This part hangs a 400 W servo motor, 1.3 kg and 3.8 N m at peak, under the grease-filled gear in a robot's base, and closes the gear's room. All heights count from the casting's downward-facing seat.

The casting has an 88 mm bore and four M4 threads on a 98 mm circle, in the end face of a boss 108 mm across. Inside the bore, the gear's screw heads come to within 6 mm of the seat. The motor's face lies 8 mm below the seat. The motor has a 50 mm pilot, 3 mm high, and four holes for M5 on a 70 mm circle, at 45° to the M4 threads. A hub of 32 mm turns at 5,600 rpm through the middle. No grease may reach the motor's outside or the base. Yearly need: 1,500.

Two pilots must be in line and two joints must be tight, so this is a lathe part in aluminium 6061. The spigot fits the 88 mm bore and is 5 mm long, which leaves 1 mm to the gear's screw heads. The 36 mm hole clears the turning hub by 2 mm all round.

The rim is 108 mm across and only 4 mm thick. An M4 cap head on it is then level with the motor's face, outside a boss of 90 mm. The motor's pilot sinks into a recess 3.5 mm deep.

One O-ring groove lies round the spigot, 1.2 mm deep, and another round the mouth of the motor's pilot. The M5 threads would be a third leak if they went through. They are blind, 9.5 mm deep in 13 mm of metal, so grease cannot follow the screws.

CAD program (build123d, mm):

```python
"""J1 motor flange."""

import math
from typing import NamedTuple
from build123d import *

DOWN = (0, 0, -1)
STANDS = (Align.CENTER, Align.CENTER, Align.MIN)
PITCH = {3: 0.5, 4: 0.7, 5: 0.8, 6: 1.0, 8: 1.25, 10: 1.5}
TAP_DRILL = {3: 2.5, 4: 3.3, 5: 4.2, 6: 5.0, 8: 6.8, 10: 8.5}
CLEAR = {3: 3.4, 4: 4.5, 5: 5.5, 6: 6.6, 8: 9.0}
SLIP = 0.02  # off the diameter of a pilot that slides into an H7 bore


class Holes(NamedTuple):
    """Like holes from one face. kind: drilled, tapped, reamed or sunk (a flat counterbore)."""

    name: str
    at: list
    way: tuple
    d: float
    depth: float
    kind: str = "drilled"
    through: bool = False


class Gear(NamedTuple):
    """A cup-type strain wave set and the joint that takes it; lengths count from the flexspline's boss."""

    od: float
    pilot: float
    cup: float
    length: float
    flange: float
    circle: float
    screw: int
    screw_length: int
    seat: float
    ratio: int
    boss: float
    boss_bore: float
    boss_circle: float
    boss_screw: int
    seal: float  # outside of the stem's oil seal
    shim: float  # grip ring under the boss
    bearing_h: float  # heights over arm 1's face: the crossed roller bearing, the middle of the harness's reel, and the floor of the gear's pot
    reel_h: float
    pot_h: float


class Servo(NamedTuple):
    """An AC servo motor by its flange (IEC-style square, pilot and bolt circle)."""

    square: float
    pilot: float
    circle: float
    screw: int
    flange: float
    length: float
    shaft: float
    reach: float


def polar(r, angles, z=None, about=(0, 0)):
    spots = [(about[0] + r * math.cos(math.radians(a)), about[1] + r * math.sin(math.radians(a))) for a in angles]
    return spots if z is None else level(spots, z)


def evenly(count, first=0):
    return [first + 360 * k / count for k in range(count)]


def level(spots, z):
    return [(x, y, z) for x, y in spots]


J1_GEAR = Gear(85, 67, 63, 37, 10, 75, 4, 16, 88, 80, boss=40, boss_bore=20, boss_circle=30, boss_screw=6, seal=52, shim=0, bearing_h=30, reel_h=69, pot_h=100)  # CSG-25-2A
SPIGOT_H = 5
RIM_T = 4
FLANGE_T = 8
O_GROOVE, PILOT_GROOVE_W = (1.2, -3.7, -1.6), 2  # depth, from, to; width of the groove round the motor's pilot
GENERATOR_HUB = 32
SERVO_400 = Servo(60, 50, 70, 5, 7, 98, 14, 30)


def outline(profile):
    """The corners of a turned section; a third number breaks that corner by a chamfer."""
    points = []
    for before, here, after in zip([profile[-1], *profile], profile, [*profile[1:], profile[0]]):
        if len(here) == 2:
            points.append(here)
            continue
        for other in (before, after):
            share = here[2] / math.dist(here[:2], other[:2])
            points.append((here[0] + (other[0] - here[0]) * share, here[1] + (other[1] - here[1]) * share))
    return points


def turn(profile, mode=Mode.ADD):
    """Revolves a section of (radius, height) about z."""
    with BuildSketch(Plane.XZ) as section:
        Polygon(*outline(profile), align=None)
    revolve(section.sketch, Axis.Z, mode=mode)


def drill_depth(holes):
    """A blind thread or reamed hole is drilled deeper, for the tool's lead."""
    if holes.through or holes.kind in ("drilled", "sunk"):
        return holes.depth
    return holes.depth + (2 * PITCH[holes.d] if holes.kind == "tapped" else 1)


def core_drill(holes):
    return {"tapped": TAP_DRILL.get(holes.d), "reamed": holes.d - 0.2}.get(holes.kind, holes.d)


def drill(*table):
    for holes in table:
        with Locations(*(Plane(at, z_dir=holes.way).location for at in holes.at)):
            Cylinder(holes.d / 2, holes.depth, align=STANDS, mode=Mode.SUBTRACT)
            if drill_depth(holes) > holes.depth:
                Cylinder(core_drill(holes) / 2, drill_depth(holes), align=STANDS, mode=Mode.SUBTRACT)


def flange_screws(gear):
    return polar(gear.seat / 2 + 5, evenly(4))


def servo_screws(servo):
    return polar(servo.circle / 2, evenly(4, 45))


def turned(profile, *holes):
    with BuildPart() as piece:
        turn(profile)
        drill(*holes)
    return piece.part


def motor_flange_profile(gear, grooved=True):
    """z = 0 on the face that meets the casting; +z points to the motor, which is down in the robot. One O-ring seals the spigot, another the motor's pilot."""
    spigot, rim, boss = (gear.seat - SLIP) / 2, gear.seat / 2 + 10, gear.seat / 2 + 1
    floor, hole, recess, (_, start, end) = gear.seat / 2 - O_GROOVE[0], GENERATOR_HUB / 2 + 2, FLANGE_T - 3.5, O_GROOVE
    pilot, ledge = SERVO_400.pilot / 2, FLANGE_T - O_GROOVE[0]
    groove = [(spigot, start), (floor, start), (floor, end), (spigot, end)] if grooved else []
    return [(hole, -SPIGOT_H, 0.5), (spigot, -SPIGOT_H, 0.5), *groove, (spigot, 0), (rim, 0, 0.3),
            (rim, RIM_T, 0.5), (boss, RIM_T), (boss, FLANGE_T, 0.5), (pilot + PILOT_GROOVE_W, FLANGE_T), (pilot + PILOT_GROOVE_W, ledge), (pilot, ledge, 0.3), (pilot, recess), (hole, recess)]


def motor_flange_holes(gear):
    return [Holes("flange screws", level(flange_screws(gear), RIM_T), DOWN, CLEAR[4], RIM_T, through=True),
            Holes("motor screws, blind to keep the grease in", level(servo_screws(SERVO_400), FLANGE_T), DOWN, 5, 9.5, "tapped")]


result = turned(motor_flange_profile(J1_GEAR), *motor_flange_holes(J1_GEAR))
```
